We need the rear upright's outer shell for a loaded equipment rack. Positions run inboard from the rack's side, forward from its rear face, and from mid-height.

A 2 mm mounting rail, its face 30.25 mm inboard, closes the shell from 42 to 223 mm forward. Behind the rail two things share the space: a horizontal flat bar 40 mm deep, 2 to 42 mm forward, that is welded in; and a levelling stem 22 mm inboard and 23 mm forward, turned by a 38 mm ratchet head. The stem's top has an 8 mm hex socket; it stands 38 mm above the deck for rolling and goes down through a 17 mm hole to 20 mm below it. Deck and roof are 2184 mm apart, and the deck's side and rear edges are rounded to 6 mm radius. The roof's edges stop 2.3 mm inside the rack's side and rear faces.

Doors need M6 rivet nuts (9 mm shank) on the rear face, 15 mm inboard, at ±46, ±250, ±553, ±985, ±1035, 897, -853 and -930. M8 bolts to the next rack pass 98 mm forward at ±1005 and ±1055.

Load on the closed upright: 3.9 kN down, and 500 Nm sideways over skins 27 mm apart. Quantity 4,000 a year, both hands; dry hall.

One channel has to stiffen the upright, house the stem and give the door a face. I make it 225 mm deep in 2 mm DC01, turret punched and bent twice.

The rear flange is the full 30.25 mm wide. It closes the corner up to the gear's face, backs the flat bar for welding, and has room for the 9.2 mm rivet-nut holes on its middle. The front flange needs only to lap the rail, so it is 25 mm.

Between rear flange and rail the stem's axis has 19 mm or more on every closed side, enough for the ratchet except at the rivet nuts. These reach up to 14 mm forward, to within 9 mm of the axis, and the head cannot pass them. It has to turn in the clear between the nuts at -853 and -553, on an 8 mm hex bar 320 mm long. With 8 mm of the bar in the stem and 12 mm in an 8 mm socket on the ratchet, that socket's lower end stays 300 mm above the stem's top and travels from -754 to -812. An ordinary extension won't do, as the bit socket on its end strikes the nut at -1035.

In bending, 500 Nm / 27 mm puts 18.5 kN into the web. Across a 10 mm bolt hole 430 mm² remains, so the stress is 43 MPa.

Web and rear flange run on 1.5 mm at both ends, to rest on the deck's rounded edges below and to lap the roof's edges above. The front flange stands on the flat and is cut back.

CAD program (OpenSCAD, mm):

```openscad
/*
Rear post, right-hand seen from the rack's front; upside down it is the left-hand one.

x = 0 at the rack's side, inboard is -x; y = 0 at the post's front face and REAR_D at the rack's rear face; z = 0 at mid-height.
*/

$fn = 96;
eps = 0.01;

function both(values) = [for (v = values, s = [-1, 1]) s * v];

WIDTH = 600;
HEIGHT = 2286;
SIDE = WIDTH / 2;
T = 2; // sheet of the upper frame
BEND_R = 2.5; // inside radius
ROUND = T + BEND_R;
RIVNUT_D = 9;
BAYING_D = 10;
RIVNUT_HOLE = RIVNUT_D + 0.2; // room for the coat
BAY = 539.5;
DECK = 100;
POST_L = HEIGHT - T - DECK;
POST_W = SIDE - BAY / 2;
REAR_D = 225;
LAP = 25; // flanges that lap the rails
SKIRT = 1.5; // outside faces run on so far, to sit on the deck's rounded edge
REAR_NUTS = [for (z = concat(both([46, 250, 553, 985, 1035]), [-930, -853, 897])) [-POST_W / 2, z]];
BAYING_Y = 127;
BAYING_Z = [1005, 1055];
REAR_BAYING = [for (z = both(BAYING_Z)) [BAYING_Y, z]];

// Quarter arc about [-ROUND, y], from angle a to angle b
function bend(y, r, a, b) =
    let (n = $fn / 4)
    [for (i = [0 : n]) let (t = a + (b - a) * i / n) [-ROUND + r * cos(t), y + r * sin(t)]];

// Section of folded sheet, outside first, anticlockwise
module section() {
    polygon(concat(
        [[-LAP, 0]],
        bend(ROUND, ROUND, -90, 0),
        bend(REAR_D - ROUND, ROUND, 0, 90),
        [[-POST_W, REAR_D], [-POST_W, REAR_D - T]],
        bend(REAR_D - ROUND, BEND_R, 90, 0),
        bend(ROUND, BEND_R, 0, -90),
        [[-LAP, T]]
    ));
}

module post() {
    linear_extrude(height = POST_L + 2 * SKIRT, center = true)
        section();
}

// What stands on the flat of the deck is cut back at both ends
module seats() {
    for (z = both([POST_L / 2 + SKIRT]))
        translate([-POST_W - eps, -eps, z - SKIRT])
            cube([POST_W + 2 * eps, ROUND + eps, 2 * SKIRT]);
}

module baying_holes() {
    for (p = REAR_BAYING)
        translate([-T - eps, p[0], p[1]])
            rotate([0, 90, 0])
                cylinder(d = BAYING_D, h = T + 2 * eps);
}

module nut_holes() {
    for (p = REAR_NUTS)
        translate([p[0], REAR_D + eps, p[1]])
            rotate([90, 0, 0])
                cylinder(d = RIVNUT_HOLE, h = T + 2 * eps);
}

difference() {
    post();
    seats();
    baying_holes();
    nut_holes();
}
```
